The innermost tube of a telescopic crane boom is drawn in by a leaf chain, which needs an anchor inside the tube's rear end. The tube is steel, 70 mm high and 50 wide with 4 mm walls. The chain arrives from behind and ends in a forked link with a horizontal 5 mm cross pin, which takes an 8 mm thick tongue. The pin belongs 23 mm inside the tube's end and 5 mm above its centreline. Each side wall has an 18 mm hole for a slide puck, on the centreline and 22 mm inside the end; the pin goes in through it before the puck is fitted. If the tube jams, the chain pulls with 6.5 kN. The anchor is never removed; 60 a year.

I need a tongue for the fork and a crossbar to carry its pull into the tube's side walls, and one T-shaped plate gives both. It is laser-cut from 12 mm S355. The crossbar is 40.5 mm long, 1.5 mm less than the nominal width between the walls, and is welded to them. It is 20 mm deep along the pull: as a simple beam, 6.5 kN × 42 / 4 = 68 N m give 85 MPa. The tongue is 8 mm wide to suit the fork and extends 7 mm past the pin. The 5 mm pin hole runs sideways through the tongue, parallel to the plate's faces, so the laser can't cut it; it is drilled in a jig. That leaves 7 × 8 mm of steel beside the pin, at 116 MPa. The crossbar begins 13 mm ahead of the pin, which leaves the fork's end room to swing. Tube and laser cut each stray by some tenths of a millimetre, so a crossbar of the full 42 mm would jam in many tubes; the welds bridge the 0.75 mm that the shorter one leaves on each side.

CAD program (build123d, mm):

```python
"""Chain bar. Welded across the second stage's tail; the return chain's end link is pinned through its tongue.

x points forward, into the tube; the plate's underside is z = 0, and the pin's axis lies at x = 0, z = 6.
"""

from build123d import *

STAGE_2 = (70, 50)
BOOM_WALL = 4
BRIDGE_T = 12
FORK_PIN_D = 5
TONGUE_T = 8
BAR_PLAY = 0.75  # at each end of the crossbar, bridged by its weld


def on(point, normal, across=None):
    """The place whose z axis leaves point along normal."""
    return Plane(origin=point, x_dir=across, z_dir=normal).location


def outline(points):
    """A closed outline through corners (x, y) or (x, y, radius)."""
    corners = [p[:2] for p in points]
    if sum(a[0] * b[1] - b[0] * a[1] for a, b in zip(corners, corners[1:] + corners[:1])) < 0:
        corners.reverse()
    with BuildSketch() as sketch:
        Polygon(*corners, align=None)
        for x, y, radius in (p for p in points if len(p) == 3):
            fillet(sketch.vertices().sort_by_distance((x, y, 0))[0], radius)
    return sketch.sketch


def holes(d, places, depth=None):
    """Holes through all, or to a depth under each place."""
    with Locations(*places):
        Hole(d / 2, depth)


half, tongue = STAGE_2[1] / 2 - BOOM_WALL - BAR_PLAY, TONGUE_T / 2
with BuildPart() as part:
    extrude(outline([(-7, -tongue), (13, -tongue, 2), (13, -half), (33, -half), (33, half), (13, half), (13, tongue, 2), (-7, tongue)]), BRIDGE_T)
    holes(FORK_PIN_D, [on((0, 0, BRIDGE_T / 2), (0, 1, 0))])

result = part.part
```
